- Closes a glass globe into its ring and forms the upper joint face of a flameproof lamp's removable globe unit.
- Datum: the globe ring's top face, z = 0, up.
- Globe ring: rim Ø220, pocket Ø175 with a 0.5 mm chamfer; four M5 threads on Ø198 at 45°, 11.6 mm deep.
- Glass: lip Ø172, top at z = -6.5, opening Ø140. It is bedded in silicone cement, which needs 1.5 mm over the lip.
- Lamp housing above: flat face Ø220, centring bore Ø148 × 5. Four M8 screws on Ø200 at 0° and 90° stand 22.2 mm below that face and need 12 mm in the globe ring.
- Both joints need a 25 mm flame path, 9 mm to any hole, gap up to 0.2 mm. 10 bar inside.
- Water must stay out. 1,500 a year.

The M8 screws settle the thickness: 22.2 − 12 leaves 10.2 mm, so the plate is 10 mm.

Below it a 5 mm step enters the pocket with 0.15 mm play and stops 1.5 mm above the glass. Step and face together give a flame path of 4 + 21.5 = 25.5 mm. Above, a 4 mm register centres the unit in the housing. An O-ring groove lies close outside it, which leaves 26 mm of flat face beyond. The groove is 2.3 mm deep for a 3 mm cord, so metal still meets metal.

The M8 screws clamp the whole stack in service. Four countersunk M5 screws therefore only hold the unit together when it is off the lamp, and their heads lie below the joint face. A 1 mm gap at the rim takes a blade to part the joint.

The ring is gravity die cast in A356, heat treated, and turned from both sides. Cut from square plate, it would use under a third of the metal.

The model, in FreeCAD:

```python
"""Retainer."""

import math

import FreeCAD as App
import Part
from FreeCAD import Vector

CLEARANCE = {4: 4.5, 5: 5.5, 6: 6.6, 8: 9}
RING_PLAY = 0.15
EDGE = 0.5  # chamfer on turned edges
RING_D = 220
BOLT_CIRCLE = 200
REGISTER_D = 148
REGISTER_H = 4
RETAINER_T, PRY_GAP, PRY_DEEP = 10, 1, 2
RETAINER_BORE, RETAINER_STEP, RETAINER_CIRCLE, SINK_D = 140, 5, 198, 11.6  # step and face give a flame path of 25.5, 11.5 to the nearest hole
MAIN_ORING = 156
MAIN_GROOVE_W = 4
MAIN_GROOVE_DEEP = 2.3
POCKET_D = 175


def turned(*points):
    """A body of revolution about z from its half section (r, z)."""
    outline = [Vector(r, 0, z) for r, z in points]
    section = Part.Face(Part.makePolygon(outline + outline[:1]))
    return section.revolve(Vector(0, 0, 0), Vector(0, 0, 1), 360)


def polar(diameter, start, z):
    """Four points evenly spaced on a circle, the first at the start angle."""
    angles = [math.radians(start + 90 * i) for i in range(4)]
    return [Vector(diameter / 2 * math.cos(a), diameter / 2 * math.sin(a), z) for a in angles]


rim, bore, step, register = RING_D / 2, RETAINER_BORE / 2, (POCKET_D - RING_PLAY) / 2, (REGISTER_D - RING_PLAY) / 2
top, ledge = RETAINER_T + REGISTER_H, RETAINER_T - PRY_GAP
down = Vector(0, 0, -1)

retainer = turned((bore, -RETAINER_STEP), (step - EDGE, -RETAINER_STEP), (step, EDGE - RETAINER_STEP), (step, 0), (rim - EDGE, 0), (rim, EDGE),
                  (rim, ledge), (rim - PRY_DEEP, ledge), (rim - PRY_DEEP, RETAINER_T), (register, RETAINER_T), (register, top - EDGE), (register - EDGE, top), (bore, top))

floor = Vector(0, 0, RETAINER_T - MAIN_GROOVE_DEEP)
groove = Part.makeCylinder(MAIN_ORING / 2 + MAIN_GROOVE_W, MAIN_GROOVE_DEEP, floor)
groove = groove.cut(Part.makeCylinder(MAIN_ORING / 2, MAIN_GROOVE_DEEP, floor))
retainer = retainer.cut(groove)

for point in polar(BOLT_CIRCLE, 0, RETAINER_T):
    retainer = retainer.cut(Part.makeCylinder(CLEARANCE[8] / 2, RETAINER_T, point, down))

for point in polar(RETAINER_CIRCLE, 45, RETAINER_T):
    retainer = retainer.cut(Part.makeCylinder(CLEARANCE[5] / 2, RETAINER_T, point, down))
    retainer = retainer.cut(Part.makeCone(SINK_D / 2, 0, SINK_D / 2, point, down))

result = retainer
Part.show(result)
```
